The chassis floor and rear panel of a bench thermal cycler carry its electrics, earth its metal and pass up to 83 N of weight to the housing; 4,000 are needed a year. From the foot of the panel's outer face, in mm (x to the right seen from the front, y forward, z up), the supply's M4 screws lie at (±25, 96/246), M3 threads for the main board at (±74, 317/424) and for the housing at (±70, 36/356), hood screws at (-5.3, 291/304), an M4 earth stud at (80, 23), a 40 mm square hatch at (-12, 405) and cable ties at (±76, 71/161/261). Two screw posts of the housing, 13.5 across, rise past the floor at (±88, 419). A bridge overlaps outside x ±93, with M3 screws at y 45/161/279, z 10.5, and inside the panel at x ±60, z 134.5; the panel takes a 92 mm fan at z 76.5, which fingers mustn't reach, and an inlet of 27.5 x 47.5 at x 70, z 86.5, and the housing's wall stands 10 to 11.5 behind it at z 147.

Floor and panel are one piece of 1.5 mm galvanised steel, lasered and bent. The earth path from stud to panel then crosses no joint.

Side walls 18.5 mm high stiffen the floor under the supply and give the bridge a face to screw to. Ahead of them the floor runs on as a flat tongue, 162 mm wide, under the main board.

An M3 thread cut in 1.5 mm sheet has only three turns. Wherever an M3 thread has to hold in the tray, it has a 4.2 mm hole for a clinch nut instead.

The fan's guard is cut straight into the panel: eleven slots 5 mm wide, with 2.5 mm bars between them, across an 88 mm circle. A finger can't enter, and about 65% of the circle stays open to the air.

The panel's top is bent outward into a lintel that reaches 9.3 mm back, and so nearly closes the gap to the housing. Hands feeling for the inlet meet lintel and guard, so their outer edges are broken by 0.3 mm.

CAD program (build123d, mm):

```python
"""Tray. Here y runs to the rear, and the foot of the panel's outer face lies at y 221, z 25.5.
A hand that feels for the inlet's switch meets the fan's guard and the lintel: their edges are broken."""

import math
from build123d import *

FLOOR_SCREWS = [(x, y) for x in (-70, 70) for y in (-135, 185)]
HATCH, HATCH_W = (-12, -184), 40  # under the clock cell
CLEAR = 3.4
NUT_D = 4.2
SHEET = 1.5
TRAY_Z = 25.5
TRAY_X = 93
TRAY_NOSE = -209
PANEL_Y = 221
PANEL_TOP = 172
SIDES_Y = (-72, 190)
LINTEL_Y = 230.3
PANEL_X = TRAY_X - 3
EDGE_BREAK = 0.3
SIDE_SCREWS, PANEL_SCREWS = [(y, 36) for y in (-58, 60, 176)], [(-60, 160), (60, 160)]
STUD_D = 4
FAN_PITCH = 82.5
FAN_Z = 102
FAN_SCREWS = [(x, FAN_Z + z) for x in (-FAN_PITCH / 2, FAN_PITCH / 2) for z in (-FAN_PITCH / 2, FAN_PITCH / 2)]
GUARD_SLOT, GUARD = 5, [(FAN_Z + z, round(2 * math.sqrt(44 ** 2 - z ** 2))) for k in range(-5, 6) for z in [7.5 * k]]  # width, and each slot's height and length
INLET = (70, 112)
INLET_CUT = (27.5, 47.5)
EARTH = (80, 198)
TIE_X = 76
TIES_Y = (150, 60, -40)
SUPPLY_Y = 50
SUPPLY_SCREWS = [(x, SUPPLY_Y + y) for x in (-25, 25) for y in (-75, 75)]
HOOD_SCREWS = [(-5.3, -70), (-5.3, -83)]
MAIN_Y = -152
MAIN_SCREWS = [(x, MAIN_Y + y) for x in (-74, 74) for y in (-51, 56)]


def across(face, x0=-170, x1=170):
    """A side outline (y, z), drawn from x0 to x1."""
    return Solid.extrude(Plane.YZ.offset(x0) * face, (x1 - x0, 0, 0))


def bent(points, t=SHEET):
    """The section of a sheet that lies left of a line of corners; all bends have an inside radius of t."""
    left = [Vector(a[1] - b[1], b[0] - a[0]).normalized() for a, b in zip(points, points[1:])]
    with BuildSketch() as section:
        with BuildLine():
            for skin_at in (0, t):
                start = left[0] * skin_at + points[0]
                for corner, a, b in zip(points[1:], left, left[1:]):
                    reach = 2 * t if a.cross(b).Z > 0 else -t
                    centre = (a + b) * reach / (1 + a.dot(b)) + corner
                    bend = ThreePointArc(*(centre - n * (reach - skin_at) for n in (a, (a + b).normalized(), b)))
                    Line(start, bend @ 0)
                    start = bend @ 1
                Line(start, left[-1] * skin_at + points[-1])
            for k in (0, -1):
                Line(points[k], left[k] * t + points[k])
        make_face()
    return section.face()


def bent_tray():
    """The chassis' floor and rear panel."""
    rim = 44
    with BuildPart() as tray:
        add(across(bent([(SIDES_Y[0], TRAY_Z), (PANEL_Y, TRAY_Z), (PANEL_Y, PANEL_TOP), (LINTEL_Y, PANEL_TOP)]), -PANEL_X, PANEL_X))
        add(Solid.extrude(Plane.XZ.offset(-SIDES_Y[0]) * bent([(-TRAY_X, rim), (-TRAY_X, TRAY_Z), (TRAY_X, TRAY_Z), (TRAY_X, rim)]), (0, SIDES_Y[1] - SIDES_Y[0], 0)))
        with BuildSketch(Plane.XY.offset(TRAY_Z)):
            with Locations((0, TRAY_NOSE)):
                RectangleRounded(162, 150, 4, align=(Align.CENTER, Align.MIN))
        extrude(amount=SHEET)
        with BuildSketch(Plane.XY.offset(TRAY_Z)):
            with Locations(FLOOR_SCREWS + MAIN_SCREWS):
                Circle(NUT_D / 2)
            with Locations(SUPPLY_SCREWS):
                Circle(2.25)
            with Locations(HOOD_SCREWS):
                Circle(CLEAR / 2)
            with Locations(EARTH):
                Circle(STUD_D / 2)
            with Locations(HATCH):
                RectangleRounded(HATCH_W, HATCH_W, 5)
            with Locations([(s * TIE_X + dx, y) for s in (-1, 1) for dx in (-4, 4) for y in TIES_Y]):  # bridges for cable ties
                SlotOverall(7, 3, rotation=90)
        extrude(amount=SHEET, mode=Mode.SUBTRACT)
        with BuildSketch(Plane.XZ.offset(-PANEL_Y)):
            with Locations(INLET):
                RectangleRounded(*INLET_CUT, 1.5)
            with Locations(FAN_SCREWS):
                Circle(2.9)
            with Locations(PANEL_SCREWS):
                Circle(CLEAR / 2)
            for z, length in GUARD:
                with Locations((0, z)):
                    SlotOverall(length, GUARD_SLOT)
        extrude(amount=SHEET, mode=Mode.SUBTRACT)
        with BuildSketch(Plane.YZ):
            with Locations(SIDE_SCREWS):
                Circle(NUT_D / 2)
        extrude(amount=TRAY_X, both=True, mode=Mode.SUBTRACT)
    return tray.part


with BuildPart() as tray:
    add(bent_tray())
    panel, lintel = tray.faces().filter_by(Axis.Y).sort_by(Axis.Y)[-2:]
    chamfer(panel.inner_wires().filter_by_position(Axis.X, -FAN_PITCH / 4, FAN_PITCH / 4).edges() + lintel.edges(), EDGE_BREAK)

result = tray.part
```
